We need 20,000 bodies a year for a compact air slide, in which two 16 mm pistons, 24 mm apart, run at up to 10 bar (15 on test). Measured from the front face, the body ends at 73 mm; at both ends of each bore a cover reaches in, 21.2 mm at the front and 9.8 mm at the rear, its 16.9 mm flange ending 7.4 mm in, behind a 17 mm DIN 472 circlip set 1.5 mm in, and its O-rings must enter uncut, while M5 ports on one narrow side at 22 and 62 mm each feed both bores and an M5 stop screw enters 11 mm between the bores, 3 mm above their plane. M4 screws pass through from either broad face, two at 35 mm and 47 mm apart, two on the centre line at 15 and 55 mm, and a switch nut with a 7.7 mm neck and 9.7 mm wings, 2.7 mm deep, slides along three sides, all within 60 × 24 mm.

Two bores and three switch grooves run the full length, so I extrude the section in 6063-T6, then saw, machine, hone and hard anodise it. At 21.2 mm thick it keeps 2.6 mm over each bore.

The grooves are 8 mm at the mouth, 10 mm inside and 3 mm deep. The centre counterbores are 7.5 mm wide, so the groove lips stay whole, and 7.5 mm deep, so M4 heads lie below the groove floor. They leave 0.8 mm to the bores, where 15 bar gives about 1.5 × 8 / 0.8 = 15 MPa. The side groove sets the body's width. The M4 screw at 35 mm reaches 25.5 mm from the middle; in a body 54.2 mm wide it would stand 1.4 mm above the groove's floor, and the nut could not pass. I make the body 59 mm wide, so the floor lies 26.5 mm from the middle, 0.75 mm outside the screw's 4.5 mm hole, and the nut slides the full length with all four screws in.

Cover seats are 17 mm across, with 30° cones at the mouth, behind the circlip groove and at the shoulder, so that O-rings slide in uncut. Each port is tapped in the 9.5 mm side wall, and a 2 mm drilling goes on through the near bore and the web to the far bore. The stop thread runs out into the front centre counterbore, which begins 11.25 mm from the face.

CAD program (FreeCAD, mm):

```python
"""Body. X from the front face, Y and Z from the middle."""

import math
import FreeCAD as App
import Part
from FreeCAD import Vector

STROKE = 20
BORE_D = 16  # honed, then closed 0.025 by hard anodising
BORE_PITCH = 24
BODY_L = 53 + STROKE
BODY_W = 59  # keeps the side groove's floor 0.75 outside the outer mounting hole
BODY_T = 21.2
BODY_EDGE_R = 0.8
GROOVE_MOUTH = 8  # three switch grooves
GROOVE_W = 10
GROOVE_LIP = 1  # straight lip above the 45 degree flank
GROOVE_DEPTH = 3
GROOVE_R = 0.4
SEAT_D = 17  # counterbore for a cover at each bore end
SEAT_DEPTH = 7.5  # to the cone that leads the seals into the bore and stops the cover
SEAT_LEAD = 1  # opens the mouth to 18.15, for an O-ring of 17.7 at most
SEAL_LEAD_ANGLE = 30  # of every edge that a seal passes on its way in
CLIP_EDGE = 1.5  # DIN 472 groove for a 17 mm bore
CLIP_GROOVE_D = 17.8
CLIP_GROOVE_W = 1.1
PORT_X = (22, BODY_L - 11)
PORT_THREAD = 5  # M5 x 0.8 port for a gasket-sealed push-in fitting
PORT_THREAD_DEPTH = 4.2  # full thread, for a fitting's stud of 4
PORT_DRILL_DEPTH = 6.6
PASSAGE_D = 2  # opens each port's floor to both bores; a finer drill does not reach
MOUNT_HOLE_D = 4.5  # for ISO 4762 M4, tightened to 1.5 N m: 88 MPa on the seat beside the side groove
OUTER_MOUNT_X = 35
OUTER_MOUNT_PITCH = 47
OUTER_CBORE_D = 8  # leaves 2 to the narrow sides
OUTER_CBORE_DEPTH = 4.5
CENTRE_MOUNT_X = (15, 35 + STROKE)
CENTRE_CBORE_D = 7.5
CENTRE_CBORE_DEPTH = 7.5
PITCH = {3: 0.5, 4: 0.7, 5: 0.8}
TAP_DRILL = {size: round(size - pitch, 1) for size, pitch in PITCH.items()}
TAP_LEAD = 1.5  # pitches of a form E tap that run on past the full thread of a blind hole
DRILL_POINT = 140
STOP_RISE = 3  # above the plane of the bores
STOP_THREAD = 5
STOP_THREAD_DEPTH = 13.2  # runs out into the front mounting hole
STOP_DRILL_DEPTH = 15.7
BORE_Y = (-BORE_PITCH / 2, BORE_PITCH / 2)  # the bore next to the ports, then the far one
LEAD_TAPER = 2 * math.tan(math.radians(SEAL_LEAD_ANGLE))  # on the diameter, for each mm of a lead-in
SEAT_MOUTH_D = SEAT_D + SEAT_LEAD * LEAD_TAPER
SEAT_CONE_L = (SEAT_D - BORE_D) / LEAD_TAPER
CLIP_RAMP_L = (CLIP_GROOVE_D - SEAT_D) / LEAD_TAPER


def turned(*points):
    """Round piece through (diameter, z) points, revolved about Z."""
    half = [Vector(d / 2, 0, z) for d, z in points]
    face = Part.Face(Part.makePolygon(half + half[:1]))
    return face.revolve(Vector(0, 0, 0), Vector(0, 0, 1), 360)


def placed(shape, origin, direction):
    """The shape with its own origin at the given one and its Z along the direction."""
    turn = App.Rotation(Vector(0, 0, 1), direction)
    return shape.transformed(App.Placement(origin, turn).toMatrix())


def tap_depth(size, thread_depth):
    """How deep the tap's tip goes to leave so much full thread."""
    return thread_depth + TAP_LEAD * PITCH[size]


def tapped(size, thread_depth, drill_depth, point=DRILL_POINT):
    """Blind tapped hole that goes from z = 0 toward +Z."""
    drill, end = TAP_DRILL[size], tap_depth(size, thread_depth)
    tip = drill_depth + drill / 2 * math.tan(math.radians(90 - point / 2))
    return turned((0, 0), (size, 0), (size, end), (drill, end), (drill, drill_depth), (0, tip))


def groove_outline():
    """Corners of a switch groove as (across, depth), from one lip round to the other."""
    flank = GROOVE_LIP + (GROOVE_W - GROOVE_MOUTH) / 2
    half = [(GROOVE_MOUTH / 2, 0), (GROOVE_MOUTH / 2, GROOVE_LIP), (GROOVE_W / 2, flank), (GROOVE_W / 2, GROOVE_DEPTH)]
    return half + [(-across, depth) for across, depth in reversed(half)]


def is_corner(edge):
    """Whether a lengthwise edge is one of the block's four outer corners."""
    centre = edge.CenterOfMass
    return abs(centre.y) + abs(centre.z) > BODY_W / 2 + BODY_T / 2 - 0.01


def body_blank():
    """The extruded body, with a switch groove in three of its sides."""
    y, z = BODY_W / 2, BODY_T / 2
    blank = Part.makeBox(BODY_L, BODY_W, BODY_T, Vector(0, -y, -z))
    points = [Vector(0, across, depth) for across, depth in groove_outline()]
    groove = Part.Face(Part.makePolygon(points + points[:1])).extrude(Vector(BODY_L, 0, 0))
    for origin, angle in ((Vector(0, 0, -z), 0), (Vector(0, y, 0), 90), (Vector(0, 0, z), 180)):
        place = App.Placement(origin, App.Rotation(Vector(1, 0, 0), angle))
        blank = blank.cut(groove.transformed(place.toMatrix()))

    lengthwise = [e for e in blank.Edges if abs(e.Length - BODY_L) < 0.01]
    blank = blank.makeFillet(GROOVE_R, [e for e in lengthwise if not is_corner(e)])
    lengthwise = [e for e in blank.Edges if abs(e.Length - BODY_L) < 0.01]
    return blank.makeFillet(BODY_EDGE_R, [e for e in lengthwise if is_corner(e)])


body = body_blank()
for y in BORE_Y:
    body = body.cut(Part.makeCylinder(BORE_D / 2, BODY_L, Vector(0, y, 0), Vector(1, 0, 0)))

# Cover seats; the mouth, the circlip groove's unloaded wall and the shoulder are lead-ins
seat = turned((0, 0), (SEAT_MOUTH_D, 0), (SEAT_D, SEAT_LEAD), (SEAT_D, CLIP_EDGE), (CLIP_GROOVE_D, CLIP_EDGE),
              (CLIP_GROOVE_D, CLIP_EDGE + CLIP_GROOVE_W), (SEAT_D, CLIP_EDGE + CLIP_GROOVE_W + CLIP_RAMP_L), (SEAT_D, SEAT_DEPTH),
              (BORE_D, SEAT_DEPTH + SEAT_CONE_L), (0, SEAT_DEPTH + SEAT_CONE_L))
for x, inward in ((0, 1), (BODY_L, -1)):
    for y in BORE_Y:
        body = body.cut(placed(seat, Vector(x, y, 0), Vector(inward, 0, 0)))

# Ports, each drilled on into the far bore
port = tapped(PORT_THREAD, PORT_THREAD_DEPTH, PORT_DRILL_DEPTH, 180)
for x in PORT_X:
    origin, inward = Vector(x, -BODY_W / 2, 0), Vector(0, 1, 0)
    body = body.cut(placed(port, origin, inward))
    body = body.cut(Part.makeCylinder(PASSAGE_D / 2, BODY_W / 2 + BORE_Y[1], origin, inward))

# Mounting holes, counterbored from both broad faces
mounts = [(OUTER_MOUNT_X, side * OUTER_MOUNT_PITCH / 2, OUTER_CBORE_D, OUTER_CBORE_DEPTH) for side in (-1, 1)]
mounts += [(x, 0, CENTRE_CBORE_D, CENTRE_CBORE_DEPTH) for x in CENTRE_MOUNT_X]
for x, y, cbore_d, cbore_depth in mounts:
    body = body.cut(Part.makeCylinder(MOUNT_HOLE_D / 2, BODY_T, Vector(x, y, -BODY_T / 2)))
    for z in (-BODY_T / 2, BODY_T / 2 - cbore_depth):
        body = body.cut(Part.makeCylinder(cbore_d / 2, cbore_depth, Vector(x, y, z)))

# Thread for the stop screw
stop = tapped(STOP_THREAD, STOP_THREAD_DEPTH, STOP_DRILL_DEPTH)
body = body.cut(placed(stop, Vector(0, 0, STOP_RISE), Vector(1, 0, 0)))

result = body
Part.show(result)
```
